We need the seal for a survey boat's hatch. The same seal is used twice, under and over a flat plastic frame. Datum is the hatch's centre, x across, y along, in mm.

- Opening: 400 × 670, corners R30. The sealing faces reach out to 480 × 746, corners R32.
- Ten clamping studs in 12 mm sleeves pass through at (±220, −225), (±220, −13), (±220, 270), (±98, −353) and (±98, 353).
- In the lower joint, 10 mm spacers also stand at (±220, −120) and (±220, 130).
- The sleeves stop each joint at a gap of 7.5.

The faces are moulded or formed plastic and not quite flat. The lid is thin, so keep the push under about 120 N a stud. It sees rain, spray and sun, and is squeezed for months. The seal must stay in place when the lid is off. 120 a year.

Uneven faces and a low clamping force call for soft foam, closed-cell so that it doesn't soak: EPDM, which stands sun. At 12 mm thick it is squeezed to 7.5, by 37.5%, which leaves something to lose to creep.

The band is only 10 mm wide, 428 × 694 outside, and runs between the opening and the studs. With the ears its area is about 25,000 mm². At 35 kPa for soft foam that is 870 N, or 87 N a stud. A band over the full flange would push several times harder.

A narrow band wanders, so a 24 mm square ear at each stud holds it by the sleeve. The 12 mm holes just touch the band's outer edge, so the sealing width stays whole. The band also passes 1 mm inside the spacers.

It is flat, so a steel-rule die cuts outline and holes in one stroke.

The model, in CadQuery:

```python
"""Hatch gasket. Drawn as cut; the knobs squeeze it to 7.5 mm."""

import cadquery as cq

SIDES = (-1, 1)  # starboard, port
HATCH_Y = 1150
GASKET_T = 12
GASKET, GASKET_BAND, GASKET_EAR = (428, 694, 20), 10, (24, 24, 5)  # an ear at each knob keeps the band in place
KNOB_SLEEVE_D = 12
KNOBS = [(x * s, y) for x, y in ((98, 797), (220, 925), (220, 1137), (220, 1420), (98, 1503)) for s in SIDES]


def from_hatch(points):
    return [(x, y - HATCH_Y) for x, y in points]


def rounded_plate(length, width, radius, points=((0, 0),)):
    return (
        cq.Workplane("XY")
        .pushPoints(points)
        .rect(length, width)
        .extrude(GASKET_T)
        .edges("|Z")
        .fillet(radius)
    )


GASKET_INSIDE = (GASKET[0] - 2 * GASKET_BAND, GASKET[1] - 2 * GASKET_BAND, GASKET[2] - GASKET_BAND)

result = (
    rounded_plate(*GASKET)
    .cut(rounded_plate(*GASKET_INSIDE))
    .union(rounded_plate(*GASKET_EAR, points=from_hatch(KNOBS)))
    .pushPoints(from_hatch(KNOBS))
    .circle(KNOB_SLEEVE_D / 2)
    .cutBlind(GASKET_T)
)
```
